The front caster of a floor robot swivels on this pin, and owners must be able to pull the caster out by hand to remove hair. Heights are from the socket's mouth. The plastic socket above has a bore of 4.2 mm, 11 mm long, open at the top, with 10 mm of free room over it. Over its lowest 0.9 mm the bore flares to about 5 mm, to lead in whatever holds the caster. The caster's fork lies directly below, with a bore of 3.95 mm that is 7.4 mm deep and must hold the pin for good. The fork's own shoulder takes the upward load. The worst case is a door sill: 27 N level, 17 mm below the mouth, together with 17 N upward, 6 mm behind the axis. The floor is sometimes wet. Quantity: 500,000 a year.

The two bores ask for a 4 mm pin, and bending at the socket's mouth checks it. The bore first bears on the pin above its flare, 17.9 mm over the level load, so the moment is 27 × 17.9 + 17 × 6 = 585 N mm. On a 4 mm pin that gives 585/6.28 = 93 MPa, well within headed low-carbon steel. A 4 mm pin also turns freely in the 4.2 mm bore.

At this number the pin is cold headed from wire, its groove and knurl are rolled in, and it is then nickel plated against the wet. It is 21.6 mm long: 7 mm in the fork, 11 mm in the socket and 3.6 mm above. The foot is knurled where the fork grips it.

Just above the socket a groove, 3.2 mm across at its root and 1.3 mm wide, takes a small O-ring of 0.8 mm cord. The ring stands out to 4.8 mm, so it holds the caster in, yet squeezes through the bore when pulled. The groove lies past the loaded length and does not weaken it. Both ends taper to 3.2 mm to lead the pin in.

CAD program (CadQuery, mm):

```python
"""Caster stem. z runs up from its foot; the socket's mouth is at z = 7. CASTER_TOP and CASTER_SOCKET are the heights of the socket's mouth and top above the floor."""

import cadquery as cq

CASTER_TOP = 26
CASTER_SOCKET = CASTER_TOP + 11

STEM_FOOT, STEM_L = CASTER_TOP - 7, 21.6
STEM_PROFILE = [(0, 0), (1.6, 0), (2, 0.6), (2, STEM_L - 0.6), (1.6, STEM_L), (0, STEM_L)]
STEM_GROOVE, STEM_GROOVE_D = (CASTER_SOCKET - STEM_FOOT + 0.1, CASTER_SOCKET - STEM_FOOT + 1.4), 3.2  # its O-ring keeps the caster in, and lets a hand pull it out

stem = cq.Workplane("XZ").polyline(STEM_PROFILE).close().revolve(360, (0, 0), (0, 1))  # knurled at its foot
groove = (
    cq.Workplane("XY", origin=(0, 0, STEM_GROOVE[0]))
    .circle(3)
    .circle(STEM_GROOVE_D / 2)
    .extrude(STEM_GROOVE[1] - STEM_GROOVE[0])
)

result = stem.cut(groove)
```
